It looks like a wheel but works as a foot. It is fixed to the end of a rocking leg and pushes the toy along by friction.

Datum is the axle's axis. The axle's end is a 5.4 mm square, split, with barbs 7.2 from its shoulder. The sole must be 23 mm from the axis, level with the front wheels. As the leg rocks, the floor meets the foot from 11° on one side of the leg's line to 29° on the other. One part serves both sides of the toy, so these angles swap. On the upper front side, a moving link comes as near as 24.8 to the axis, and play in the joints takes up to 2 mm of that.

A child pushes it on and could choose any of four positions, so show the right one. The stalled motor can twist it with about 35 mN·m. Two per toy: 200,000 a year.

A full wheel of 23 mm radius would leave the passing link only 1.8 mm, which the play could use up. I make the wheel 21.5 in radius, which leaves 3.3, and add a raised foot only where it meets the floor.

The foot is 1.5 high and covers 64°, or 32° each side of the leg's line. The floor needs 29° on one side, and because the foot is symmetrical the same part works left and right.

It is an ABS moulding, 7 wide, with a 1.6 mm tyre, six spokes and a 1.2 web between them. The mould splits at the web, and the tyre's fine grooves taper from there to both sides. The hub has a 5.5 square hole with a lead-in at both ends, so the wheel can go on from either face.

A small raised triangle on the web, just above the foot, tells the child which way is down.

The part in build123d (millimetres):

```python
"""Rear wheel. Its foot lies toward -y, under the triangle."""

import math
from build123d import *

DRAFT = 1
RIB_DRAFT = 0.7
LEAD_IN = 0.3
WHEEL_R = 23
REAR_WHEEL_R = 21.5
WHEEL_W = 7
TYRE_T, SPOKE_W, SPOKES, GROOVES, GROOVE, HUB_D = 1.6, 1.4, 6, 72, (0.7, 0.35), 10
FOOT_ANGLE = 64
SQUARE = 5.4
SQUARE_PLAY = 0.1
DISC_T = 1.2


def slope(angle):
    return math.tan(math.radians(angle))


def up(z):
    return Plane.XY.offset(z)


def span(x0, x1, width, radius=0):
    """A rectangle from x0 to x1, centred across."""
    with BuildSketch() as outline:
        with Locations(((x0 + x1) / 2, 0)):
            RectangleRounded(x1 - x0, width, radius) if radius else Rectangle(x1 - x0, width)
    return outline.sketch


def drafted(outline, z0, z1, draft=DRAFT):
    """The outline raised or sunk from z0 to z1, narrowing on the way."""
    prism = Solid.extrude(Pos(0, 0, z0) * outline.face(), Vector(0, 0, z1 - z0))
    return prism.draft(prism.faces().sort_by(Axis.Z)[1:-1], Plane((0, 0, z0), z_dir=(0, 0, z1 - z0)), draft)


def post(x, y, diameter, z0, z1, draft=RIB_DRAFT):
    """A round boss or core pin that grows from z0 and has its diameter at its tip, z1."""
    plane = Plane((x, y, z0), z_dir=(0, 0, z1 - z0))
    return Solid.make_cone(diameter / 2 + abs(z1 - z0) * slope(draft), diameter / 2, abs(z1 - z0), plane)


def square_hole(side, length):
    """A hole for a square of that side, with a lead-in at both ends."""
    side += SQUARE_PLAY
    with BuildPart() as hole:
        with BuildSketch():
            RectangleRounded(side, side, 0.6)
        extrude(amount=length / 2, both=True)
        add([drafted(span(-side / 2 - 0.1, side / 2 + 0.1, side + 0.2, 0.7), end * length / 2, end * (length / 2 - LEAD_IN), math.degrees(math.atan(0.1 / LEAD_IN))) for end in (-1, 1)])
    return hole.part


def wheel_blank(radius):
    half, inner, lean = WHEEL_W / 2, radius - TYRE_T, WHEEL_W / 2 * slope(DRAFT)
    side = [(0, half), (HUB_D / 2 - 0.4, half), (HUB_D / 2 - lean, half - 0.4), (HUB_D / 2, DISC_T / 2), (inner - lean, DISC_T / 2), (inner, half), (radius - 0.4, half), (radius - lean, half - 0.4)]
    with BuildPart() as wheel:
        with BuildSketch(Plane.XZ):
            Polygon(*[(x, -z) for x, z in side], (radius, 0), *side[::-1], align=None)
        revolve(axis=Axis.Z)
        with BuildPart(mode=Mode.PRIVATE) as groove:
            add([post(0, 0, 2 * GROOVE[0], end, 0, DRAFT) for end in (-half, half)])
        with PolarLocations(radius + GROOVE[0] - GROOVE[1], GROOVES, 180 / GROOVES):
            add(groove.part, mode=Mode.SUBTRACT)
        with BuildSketch(Plane.YZ.offset(HUB_D / 2 - 0.5), mode=Mode.PRIVATE) as section:
            RectangleRounded(SPOKE_W, WHEEL_W - 0.8, 0.5)
        spoke = extrude(section.sketch, inner - HUB_D / 2 + 1, mode=Mode.PRIVATE)
        with PolarLocations(0, SPOKES):
            add(spoke)
        add(square_hole(SQUARE, WHEEL_W), mode=Mode.SUBTRACT)
    return wheel.part


with BuildPart() as wheel:
    add(wheel_blank(REAR_WHEEL_R))
    with BuildSketch(Plane.XZ.rotated((0, 0, -90 - FOOT_ANGLE / 2))):
        side = [(REAR_WHEEL_R - 1, WHEEL_W / 2), (WHEEL_R - 0.4, WHEEL_W / 2), (WHEEL_R - 0.06, WHEEL_W / 2 - 0.4)]
        Polygon(*[(x, -z) for x, z in side], (WHEEL_R, 0), *side[::-1], align=None)
    revolve(axis=Axis.Z, revolution_arc=FOOT_ANGLE)
    with BuildSketch(up(DISC_T / 2)):
        with Locations((0, 7 - REAR_WHEEL_R)):
            RegularPolygon(2.6, 3, rotation=-90)
    extrude(amount=0.4)

result = wheel.part
```
